This is the insulating disc of a suspension insulator for overhead lines, 255 mm across, and 500,000 are needed a year. Heights are from the top of its skirt beside the head. Above, it is mortared into a metal cap whose mouth has a 30.5 mm radius and whose ceiling is at 57.5 mm; the cap's cushioned rim rests on the skirt out to about 35 mm radius. From below, a metal pin is mortared in on the axis, with a 16.3 mm shank, a head 24.4 mm across and a soft pad that ends at 43.5 mm, and 70 kN pulls cap and pin apart. The pin's mortar ends 12 mm below the datum. While units are coupled, the next cap rises to 30.3 mm below the datum within 70 mm of the axis, and its lock to 49.7 mm below farther out. The disc works outdoors at 12 kV, needs 295 mm of creepage, must not puncture below 130 kV and must show damage from the ground.

The part has to insulate, take squeezing from two mortar fills and show when it is damaged. Pressed soda-lime glass does this once toughened, because a damaged skirt then shatters completely. Annealed glass would not bear the tension round the head.

The head has a 27.5 mm radius, which leaves 3 mm for mortar at the cap's mouth. Four shallow grooves with 4 mm radii key that mortar. The cavity has a 15.5 mm radius and widens to 17 mm at its mouth, and the press core unscrews from it. Its wall is drawn plain, and the thread that keys the inner mortar is a callout: round, 4 mm in pitch and 1.25 mm deep, with 1 mm root radii on the drawn wall, running out in the roof's corner so that the core unscrews. At least 10.5 mm of glass separates the fills.

A smooth underside would give only about 248 mm of creepage. Two ribs raise it to about 315 mm. The inner rib stops at −28 mm, 2.3 mm above the passing cap, while the outer one can reach −47 mm. Ribs taper from 10 to 6.5 mm for release, and the skirt is 11.5 mm deep, close to the head's wall, so that it cools evenly.

The model, in CadQuery:

```python
"""Shell."""

from math import radians, tan
import cadquery as cq

DISC_R, RIM_T, RIM_Z, RIM_CORNER = 127.5, 9, -31, 4
SKIRT_T, SKIRT_FLAT, SKIRT_SLOPE, SKIRT_EDGE = 11.5, 48, 10, 14
RIB_R, RIB_ROOT, RIB_TIP = (91.5, 58.5), 10, 6.5
RIB_Z = (-47, -28)  # the inner rib passes 2 over the next cap while coupling
COLLAR_R, COLLAR_Z = 29, -28
HEAD_R, HEAD_Z, HEAD_CORNER = 27.5, 54, 15
GROOVES, GROOVE_Z, GROOVE_PITCH, GROOVE_DEPTH = 4, 6, 8, 1.5  # key the cap cement
CAVITY_R, CAVITY_Z, MOUTH_R = 15.5, 43.5, 17


def under_skirt(r, corner, depth=SKIRT_T):
    """A profile point at that depth under the skirt's sloping top."""
    return (r, -max(r - SKIRT_FLAT, 0) * tan(radians(SKIRT_SLOPE)) - depth, corner)


def rib(r, tip):
    return [under_skirt(r + RIB_ROOT / 2, 4), (r + RIB_TIP / 2, tip, 3), (r - RIB_TIP / 2, tip, 3), under_skirt(r - RIB_ROOT / 2, 4)]


CORRUGATION = [(HEAD_R - GROOVE_DEPTH * (k % 2), GROOVE_Z + k * GROOVE_PITCH / 2, 4) for k in range(2 * GROOVES, -1, -1)]
HEAD = [(0, HEAD_Z), (HEAD_R, HEAD_Z, HEAD_CORNER), *CORRUGATION, (HEAD_R, 0, 3.5)]
SKIRT = [(SKIRT_FLAT, 0, 100), under_skirt(DISC_R, SKIRT_EDGE, 0), (DISC_R, RIM_Z, RIM_CORNER)]
UNDERSIDE = [(DISC_R - RIM_T, RIM_Z, 3), under_skirt(DISC_R - RIM_T - 1, 4), *rib(RIB_R[0], RIB_Z[0]), *rib(RIB_R[1], RIB_Z[1]),
             under_skirt(COLLAR_R + 3, 4), (COLLAR_R, COLLAR_Z, 5)]
CAVITY = [(MOUTH_R, COLLAR_Z, 3), (CAVITY_R, 0), (CAVITY_R, CAVITY_Z, 6), (0, CAVITY_Z)]


def outline(profile):
    """An outline from a closed list of points, each with its corner radius."""
    points = [cq.Vector(p[0], p[1]) for p in profile]
    wire = cq.Workplane("XZ").moveTo(points[0].x, points[0].y)
    for i in range(1, len(profile)):
        corner = points[i]
        if len(profile[i]) > 2:
            incoming = (corner - points[i - 1]).normalized()
            outgoing = (points[i + 1] - corner).normalized()
            setback = profile[i][2] * tan(incoming.getAngle(outgoing) / 2)
            start = corner - incoming * setback
            end = corner + outgoing * setback
            wire = wire.lineTo(start.x, start.y).tangentArcPoint((end.x, end.y), relative=False)
        else:
            wire = wire.lineTo(corner.x, corner.y)
    return wire.close()


result = outline(HEAD + SKIRT + UNDERSIDE + CAVITY).revolve(360, (0, 0, 0), (0, 1, 0))
```
